Two of these tabs, 540 mm apart in height, carry the upright hinge axis of a forklift's rear door, which weighs about 15 kg; 80 are needed a year. From that axis, the inner face of the fixed side panel lies 14 mm outward and ends 23 mm ahead. The door's 3 mm sheet starts 17 mm ahead, its faces 17 and 20 mm outward, and its front edge swings inward as the door opens to 105°. An 8 mm rib of the door rests on the tab's top and turns on a 10 mm shoulder screw, whose M8 thread is 12 mm long.

The door's front edge swings on a radius of 26 mm, through the space between the axis and the panel. A straight tab would block it, so this one is a hook. It leaves the panel 38 mm ahead of the axis, passes round the sweep and comes back to the screw. The slot between is 26 mm wide and ends 36 mm inward of the axis, 14 mm beyond the edge's path. At 105° the inner corner of the door's sheet meets the hook's arm, 12 mm ahead of the axis, and the door opens no further.

The shape is cut from 12 mm S235, thick enough for the screw's whole thread. If one tab carries all 150 N, the 26 x 12 mm bridge is bent over a lever of 38 mm, to 9 MPa, and twisted over one of 49 mm, to 8 MPa. Together that is about 16 MPa, far below the 235 MPa at which S235 yields. The foot has 32 mm of weld on the panel. The M8 hole is drilled and tapped in a jig, so that both tabs line up.

CAD program (FreeCAD, mm):

```python
"""Door tab."""

import math

import FreeCAD as App
import Part
from FreeCAD import Vector

BODY_Y = 520
PANEL_T = 6
INSIDE_Y = BODY_Y - PANEL_T
DOOR_PIVOT = (1008, -500)
DOOR_TAB_T = 12


def figure(*corners):
    """A face through corners (x, y), or (x, y, radius) where they are rounded."""
    points, runs = [Vector(c[0], c[1], 0) for c in corners], []
    for k, corner in enumerate(corners):
        here = points[k]
        if len(corner) < 3:
            runs.append([here])
            continue
        back = (points[k - 1] - here).normalize()
        on = (points[(k + 1) % len(points)] - here).normalize()
        half = math.acos(back.dot(on)) / 2
        leg, crown = corner[2] / math.tan(half), corner[2] * (1 / math.sin(half) - 1)
        runs.append([here + back * leg, here + (back + on).normalize() * crown, here + on * leg])
    edges = []
    for run, following in zip(runs, runs[1:] + runs[:1]):
        if len(run) == 3:
            edges.append(Part.Arc(*run).toShape())
        if (following[0] - run[-1]).Length > 1e-6:
            edges.append(Part.LineSegment(run[-1], following[0]).toShape())
    return Part.Face(Part.Wire(edges))


to_panel = -INSIDE_Y - DOOR_PIVOT[1]
outline = figure((-12, -12, 11), (12, -12, 11), (12, 62, 25), (-70, 62, 25), (-70, to_panel), (-38, to_panel), (-38, 36, 10), (-12, 36, 10))
part = outline.extrude(Vector(0, 0, DOOR_TAB_T))
part = part.cut(Part.makeCylinder(8 / 2, DOOR_TAB_T + 2, Vector(0, 0, -1)))

result = part
Part.show(result)
```
